- Top of a small radio remote at the end of a crutch grip. The wearer's thumb presses it to start a step.
- Datum: middle of the remote; x along the grip, z up from the grip's axis.
- Housing: rim at z 11, 36 × 32 mm outside, with 2 mm walls and 6 mm corners.
- Circuit board: top face at z 5.6. It must be held down on its supports. Holes of 2.4 mm through the board and 2.5 mm through the housing at (−10.5, ±9), open from below.
- Switch: top at z 10.6, at x 5, y 0. It clicks after 0.25 mm, and must never be held down by the lid.
- The thumb must find the button without looking.
- Indoor use, with knocks when the crutch falls.
- 120 a year.

A separate button would need a guide and a spring. Printed in PA12, the lid can carry its own: a slit 0.8 mm wide frees a tongue 21 × 10 mm in the top wall, thinned from 2 to 1.3 mm.

The button sits 16 mm from the tongue's root, over the switch. It stands 2 mm proud and is 9 mm across, so the thumb finds it. A 3 mm pin beneath stops 0.5 mm above the switch. That gap covers the scatter of printing, so the switch is never held down. The press is then 0.75 mm, and at about 2.3 N/mm the tongue adds only some 1.7 N to the switch's own force.

Two 5 mm posts reach down to the board. Tapping screws of 2.2 mm, from below, pull the posts onto it, so the same two screws hold both lid and board. The top lies at z 17, with 6 mm rounding to match the housing.

CAD program (CadQuery, mm):

```python
"""Remote lid."""

import cadquery as cq

TAPPING_PILOT = {2.2: 1.7, 2.9: 2.3}
BOARD_T = 1.6
REMOTE, REMOTE_SPLIT, REMOTE_WALL = (36, 32, 34), 11, 2
REMOTE_BOARD_Z = 4
REMOTE_SCREWS = [(-10.5, -9), (-10.5, 9)]
THUMB_BUTTON = (5, 0)
TONGUE_XS, TONGUE_W, TONGUE_T, TONGUE_SLIT = (-11, 10), 10, 1.3, 0.8  # carries the thumb button
SWITCH_H = 5
SWITCH_GAP = 0.5


def posts(spots, d, z0, z1):
    return cq.Workplane("XY", origin=(0, 0, z0)).pushPoints(spots).circle(d / 2).extrude(z1 - z0)


def remote_head():
    room = cq.Workplane("XY").box(*[size - 2 * REMOTE_WALL for size in REMOTE]).edges().fillet(6 - REMOTE_WALL)
    return cq.Workplane("XY").box(*REMOTE).edges().fillet(6).cut(room)


top = REMOTE[2] / 2
root, tip = TONGUE_XS

above_split = cq.Workplane("XY", origin=(0, 0, REMOTE_SPLIT)).box(
    2 * REMOTE[0], 2 * REMOTE[1], REMOTE[2], centered=(True, True, False)
)
# a slit frees the thumb button's tongue
slit = cq.Workplane("XY", origin=(root, 0, top - REMOTE_WALL)).box(
    tip - root + TONGUE_SLIT, TONGUE_W + 2 * TONGUE_SLIT, REMOTE_WALL, centered=(False, True, False)
)
tongue = cq.Workplane("XY", origin=(root, 0, top - TONGUE_T)).box(
    tip - root, TONGUE_W, TONGUE_T, centered=(False, True, False)
)

lid = (
    remote_head()
    .intersect(above_split)
    .cut(slit)
    .union(tongue)
    .union(posts([THUMB_BUTTON], 9, top, top + 2))
    .faces(">Z")
    .edges()
    .fillet(1.2)
    .union(posts([THUMB_BUTTON], 3, REMOTE_BOARD_Z + BOARD_T + SWITCH_H + SWITCH_GAP, top - 1))
    .union(posts(REMOTE_SCREWS, 5, REMOTE_BOARD_Z + BOARD_T, top - 1))
    .cut(posts(REMOTE_SCREWS, TAPPING_PILOT[2.2], 0, top - 3))
)

result = lid
```
